The nose of a two-wheeled robot slides on a pair of these, set 10 mm apart and running fore and aft. Each is fixed under a floor plate that is 4.9 mm thick, with its underside 12.05 mm above the ground. Along the keel, from its middle, the floor offers 5 mm square holes at 0 and +10 mm and an open edge gap at -10 mm.

Two cross ribs, 4.9 mm thick, tie the pair at -5 and +5 mm. Their tops touch the floor plate's underside, and they can straddle the keel from 5 mm below it downward.

The nose carries up to 2.7 N and drags sideways with 0.8 N as the robot turns. It must ride over 1 mm joints between tables, forwards and backwards. Pupils fit it by hand without glue. 2,000 a year.

A half-round edge can climb a joint from either direction, though how readily has to be tested, and still touches the ground if the robot pitches slightly. The curve has a radius of 12.4 mm and its lowest point lies 12.05 mm below the floor plate. That makes the keel 24.8 mm long, enough for three teeth at the floor's 10 mm pitch.

Two slots cut from the top do two jobs. Their upper part separates the teeth; below that they run on to 5 mm under the floor plate and take the ribs. They are 5.16 mm wide, so the ribs drop in freely. Small beads on the slots' flanks, at the height of the floor plate, grip its holes.

The keel is routed from solid PVC, 4.9 mm thick. The sideways drag is small: 0.4 N on each keel at 12 mm puts about 5 N mm on the three tooth roots, or 0.1 MPa. The sliding edge will wear, and the keel can be pulled out and replaced.

The part in CadQuery (millimetres):

```python
"""Skid keel, drawn lying flat: x runs along it from its middle, y up from the floor plate's underside."""

import cadquery as cq

CELL = 5  # sheet as sold, tooth, notch and hole
THICK = 4.9  # toothed plates are skimmed, so that no fit hangs on the sheet's +-0.2
GRIP = 0.02  # a bead's crest stands so far proud of its cell
BEAD_R, BEAD_H = 0.8, 0.1  # across each flank of a tooth
LEAD_IN = 0.3  # chamfer at a tooth's tip
SLOT = CELL - 2 * GRIP  # a notch or hole, from crest to crest
NOTCH_W = SLOT + 2 * BEAD_H
RELIEF_R = 1.2  # the cutter's round relief in inner corners
RELIEF_IN = 0.65  # its centre, from both sides of the corner
DECK_Z = 44.5  # from the ground to the mid-plane of a deck that lies six cells above the floor plate
SKID_R = 12.4
SKID_H = DECK_Z - 6 * CELL - THICK / 2
UNDERSIDE = cq.Plane.XY(origin=(0, 0, -THICK / 2))


def notch(deep=SLOT):
    """The room between two teeth, about the line of their tips. Each flank has a bead and a lead-in."""
    w, h = NOTCH_W, THICK + deep
    bead_x = w / 2 + BEAD_R - BEAD_H
    return (
        cq.Sketch()
        .rect(w, h)
        .rarray(w - 2 * (RELIEF_IN + BEAD_H), h - 2 * RELIEF_IN, 2, 2)
        .circle(RELIEF_R)
        .reset()
        .push([(-w / 2, 0), (w / 2, 0)])
        .regularPolygon(LEAD_IN, 4)
        .reset()
        .rarray(2 * bead_x, THICK, 2, 2)
        .circle(BEAD_R, mode="s")
        .reset()
    )


lap = cq.Workplane(UNDERSIDE).placeSketch(notch(deep=THICK + 2 * CELL)).extrude(THICK)

plate = (
    cq.Workplane(UNDERSIDE)
    .moveTo(-SKID_R, SKID_R - SKID_H)
    .threePointArc((0, -SKID_H), (SKID_R, SKID_R - SKID_H))
    .lineTo(SKID_R, THICK - LEAD_IN)  # three teeth for the floor
    .lineTo(SKID_R - LEAD_IN, THICK)
    .lineTo(LEAD_IN - SKID_R, THICK)
    .lineTo(-SKID_R, THICK - LEAD_IN)
    .close()
    .extrude(THICK)
    .cut(lap.translate((-CELL, THICK, 0)))
    .cut(lap.translate((CELL, THICK, 0)))
)

result = plate
```
